- This bar carries one phase of a 480 V supply, 225 A continuous, up an indoor panelboard. Plug-on breakers grip it directly.
- Datum: the bar's centre line, at the middle of the breaker rows.
- Breaker jaws need live edges 6 mm thick, 27.5 mm either side of the centre line, at nine places 38.1 mm apart from −152.4 to +152.4 mm.
- Moulded insulators in front and behind meet through it with 17.6 mm spigots at −114.3, 0 and +114.3 mm. M8 bolts inside the outer two clamp the stack.
- At −256.3 mm an M10 bolt presses the bar with 11 kN against another conductor, over a lap of up to 55 × 60 mm. An insulating collar of 23.6 mm surrounds the bolt.
- In a fault, the next bar pushes it with 5.1 N per mm of length, square to its face.
- Low mass and cost matter. 6,000 are needed a year.

The jaws set the section at 55 × 6 mm, so the choice left is the metal. At an 18 mm hole 219 mm² remains, and 225 / 219 = 1.03 A/mm² is modest for aluminium. One bar holds about 142 cm³: 0.38 kg in aluminium, 1.26 kg in copper. I chose tin-plated 6101-T6, sawn from round-edged bar and drilled in a jig.

- **Edges.** A 2 mm radius leads the jaws on.
- **Holes.** Three of 18 mm clear the spigots, and one of 24 mm clears the joint collar. At the larger hole, current is already passing into the conductor lapped there.
- **Lower end.** It runs 30 mm past the joint bolt, which gives the full 60 mm lap.
- **Fault.** Between bolts 228.6 mm apart the moment is 5.1 × 228.6² / 12 = 22,200 N·mm. On 222 mm³ at a bolt hole that is 100 MPa, below the yield of about 170.

The part in OpenSCAD (millimetres):

```openscad
// Phase bar. Its round edges lead the jaws of plug-on breakers in. Its origin is the middle of the stack.

$fn = 96;
eps = 0.01;

POLE = 38.1;
BUS_Z = 550.3;
BOLT_PITCH = 3 * POLE;
BAR_W = 55;
BAR_T = 6;
BAR_EDGE = 2;
BAR_TOP = 720;
STACK_HOLES_Y = [for (k = [-1, 0, 1]) k * BOLT_PITCH];
STACK_HOLE = 18;
JOINT_Z = 294;
JOINT_LAP = 60;
JOINT_HOLE = 24;


// Round holes through the thickness of the bar.
module holes(places, d) {
    for (p = places)
        translate([p[0], p[1], -eps])
            cylinder(d = d, h = BAR_T + 2 * eps);
}

// A length of round-edged bar, from y = start to end.
module bus_bar(start, end, wide = BAR_W) {
    translate([0, end, BAR_T / 2])
        rotate([90, 0, 0])
            linear_extrude(height = end - start)
                offset(r = BAR_EDGE)
                    square([wide - 2 * BAR_EDGE, BAR_T - 2 * BAR_EDGE], center = true);
}


difference() {
    bus_bar(JOINT_Z - JOINT_LAP / 2 - BUS_Z, BAR_TOP - BUS_Z);
    holes([for (y = STACK_HOLES_Y) [0, y]], STACK_HOLE);
    holes([[0, JOINT_Z - BUS_Z]], JOINT_HOLE);
}
```
